Settings on a laboratory thermoshaker are dialled with one knob, which is also pushed to start a run; we need 2,000 a year. It goes on an encoder shaft that stands square to the panel: 6 mm across, 4.5 mm over its flat, with the flat running the last 8 mm and the tip 9 mm above the panel, while the encoder's 7 mm bush ends 0.5 mm above the panel. The detents take 15 N mm, the push takes about 6 N over 0.5 mm, the panel's overlay ends 17 mm from the shaft's axis, and people wipe everything with soap or 70% ethanol at room temperature.

The knob has to turn and push a flatted shaft without play, at room temperature, so an ABS moulding is enough. At 22 mm across, the 15 N mm detent asks for 15 / 11 = 1.4 N at the rim.

The D-shaped bore is 6.2 mm across at its mouth and carries the torque on its flat. Three small ribs in it overlap the shaft by 0.05 to 0.1 mm. They crush as the knob is pressed on, which takes out the play and holds it without glue or a screw.

The bore's floor lies 7.6 mm above the lower edge, and the shaft's tip meets it. That carries the push and sets the lower edge 1.4 mm above the panel, so 0.9 mm is left when the knob is pushed in.

Inside, the knob is cored to a 2 mm wall round a 9.6 mm post, because a solid one would sink as it cools. The outside tapers by 3° to leave the mould. A ring 0.5 mm deep marks the top.

The part in FreeCAD (millimetres):

```python
"""Knob. z = 0 is its lower edge, KNOB_Z above the panel. The encoder stands on a board 11 mm below the panel, and its shaft's tip is 20 mm above that board."""

import math

import FreeCAD as App
import Part
from FreeCAD import Vector


def pairs(x, *ys):
    return [(i * x, y) for y in ys for i in (-1, 1)]


DRAFT = 1
KNOB_D = 22
KNOB_H = 10.4
KNOB_Z = 1.4
KNOB_BORE = 6.2
ENCODER_L = 20
PANEL_BOARD_Z = -11


def pegs(places, d, z0, z1, draft=0, d1=None):
    """Round pegs from z0 to z1, which narrow by the draft, or to d1."""
    h = abs(z1 - z0)
    d1 = d - 2 * h * math.tan(math.radians(draft)) if d1 is None else d1
    axis = Vector(0, 0, z1 - z0)
    return [Part.makeCone(d / 2, d1 / 2, h, Vector(x, y, z0), axis) for x, y in places]


def rim(part, z):
    """The edges that lie at height z."""
    return [e for e in part.Edges if e.BoundBox.ZMin > z - 0.01]


floor = PANEL_BOARD_Z + ENCODER_L - KNOB_Z

knob = pegs([(0, 0)], KNOB_D, 0, KNOB_H, 3)[0]
knob = knob.makeFillet(0.8, rim(knob, KNOB_H))

groove = Part.makeCylinder(8.5, 1, Vector(0, 0, KNOB_H - 0.5))
groove = groove.cut(Part.makeCylinder(7.7, 1, Vector(0, 0, KNOB_H - 0.5)))
knob = knob.cut(groove)

knob = knob.cut(pegs([(0, 0)], KNOB_D - 4, 0, KNOB_H - 2.2, 3)[0])
knob = knob.fuse(pegs([(0, 0)], 9.6, KNOB_H - 2.2, 0.5, DRAFT)[0]).removeSplitter()

# for a 6 mm shaft with a 4.5 flat
bore = pegs([(0, 0)], KNOB_BORE, 0, floor, 0.5)[0]
flat_y = KNOB_BORE / 2 + 0.5 - 2
taper = math.tan(math.radians(0.5))
flat = Part.Face(Part.makePolygon([
    Vector(-4, flat_y + taper, -1),
    Vector(-4, 5, -1),
    Vector(-4, 5, floor + 1),
    Vector(-4, flat_y - (floor + 1) * taper, floor + 1),
    Vector(-4, flat_y + taper, -1),
])).extrude(Vector(8, 0, 0))
knob = knob.cut(bore.cut(flat))

ribs = pegs([(0, 1.9), *pairs(2.4, -2.4)], 1, floor, 1, d1=0.9)  # crush ribs
knob = knob.multiFuse(ribs).removeSplitter()

result = knob
Part.show(result)
```
